When a 49 g quadcopter lands on its back, this part must hold its propellers off the floor. Measures are from the craft's middle at floor level, y forward.
- It plugs into four sockets in the propeller guard at (±22.6, ±62.4), whose tops lie at z = 33.5. Each bore is 1.5 wide and 3.3 deep, with ribs that leave 1.3.
- The guard's rim, 65 out and 33.4 high, is the other point that touches the floor.
- Propellers turn on (±33, ±33) with 27.5 radius. Blade tips reach z = 32.5, hubs 34.5.
- The body's top lies at 29.4.
- Load: the craft's weight, 0.5 N, on the highest point.
- It should stay out of the propellers' air. Nothing may stand higher than 60.
- 100,000 a year, fitted by hand without tools.

Only a high point over the middle is needed, so I use two thin rods rather than a cage. They start at the four sockets, curve inward on a 50 mm radius and merge into one spine, which runs straight over the middle 41 mm. On that curve they pass about 0.5 mm outside the propeller circles in plan, so they don't shade the air.

The crown is 50 mm high. Leaning on it and on the guard's rim, the craft keeps its blade tips nearly 2 mm off the floor.

The rods are 1.8 mm PA6, which gives in a tumble and springs back. The piece is moulded in its arched shape, parted along the middle of the rods. Each end has a 2.1 mm knob that rests on the guard, and below it a peg of 1.4 x 3 mm that is 0.1 mm tight on the socket's ribs.

CAD program (build123d, mm):

```python
"""Hoop."""

import functools
import math
from build123d import *

ROTOR_AT = 33  # each axis from the middle, in x and in y
RING_TOP = 33.5
STRUT_ANGLE = 64.5
POST_AT = 31.2
PEG_D = 1.4
PEG_L = 3
HOOP_D, HOOP_END_D = 1.8, 2.1
HOOP_TOP, HOOP_FULLNESS = 50, 2.7  # the arch from the side
HOOP_R, HOOP_SPLIT = 50, 0.15  # each rod leaves the spine on this radius, from so far beside the middle
HOOP_END_Z = RING_TOP + 1.1
UPWARD = Vector(0, 0, 1)


def polar(radius, degrees):
    return radius * math.cos(math.radians(degrees)), radius * math.sin(math.radians(degrees))


PEG_X, PEG_Y = (ROTOR_AT + v for v in polar(POST_AT, 45 + STRUT_ANGLE))


def hoop_height(y):
    crown = HOOP_TOP - HOOP_D / 2
    return crown - (crown - HOOP_END_Z) * abs(y / PEG_Y) ** HOOP_FULLNESS


@functools.cache
def make_hoop():
    straight = PEG_Y - math.sqrt(HOOP_R ** 2 - (HOOP_R - PEG_X + HOOP_SPLIT) ** 2)
    stations = [PEG_Y * math.sin(math.radians(a)) / math.sin(math.radians(60)) for a in range(-60, 61, 4)]
    with BuildPart() as hoop:
        with BuildLine():
            path = Spline([(HOOP_SPLIT + HOOP_R - math.sqrt(HOOP_R ** 2 - max(abs(y) - straight, 0) ** 2), y, hoop_height(y)) for y in stations])
        with BuildSketch(Plane(path @ 0, x_dir=(path % 0).cross(UPWARD).cross(path % 0) + (path % 0).cross(UPWARD), z_dir=path % 0)):
            Circle(HOOP_D / 2)
        sweep()
        with BuildSketch(Plane.XZ) as end:  # a knob on the guard, and its peg
            Polygon((0, RING_TOP - PEG_L), (PEG_D / 2 - 0.2, RING_TOP - PEG_L), (PEG_D / 2, RING_TOP - PEG_L + 0.3), (PEG_D / 2, RING_TOP), (HOOP_END_D / 2, RING_TOP),
                    (HOOP_END_D / 2, HOOP_END_Z + HOOP_END_D / 2), (0, HOOP_END_Z + HOOP_END_D / 2), align=None)
            fillet(end.vertices().group_by(Axis.Y)[-1].sort_by(Axis.X)[-1], 0.9)
        knob = revolve(axis=Axis.Z, mode=Mode.PRIVATE)
        with Locations((PEG_X, PEG_Y), (PEG_X, -PEG_Y)):
            add(knob)
        split(bisect_by=Plane.YZ)
        mirror(about=Plane.YZ)
    return hoop.part


result = make_hoop()
```
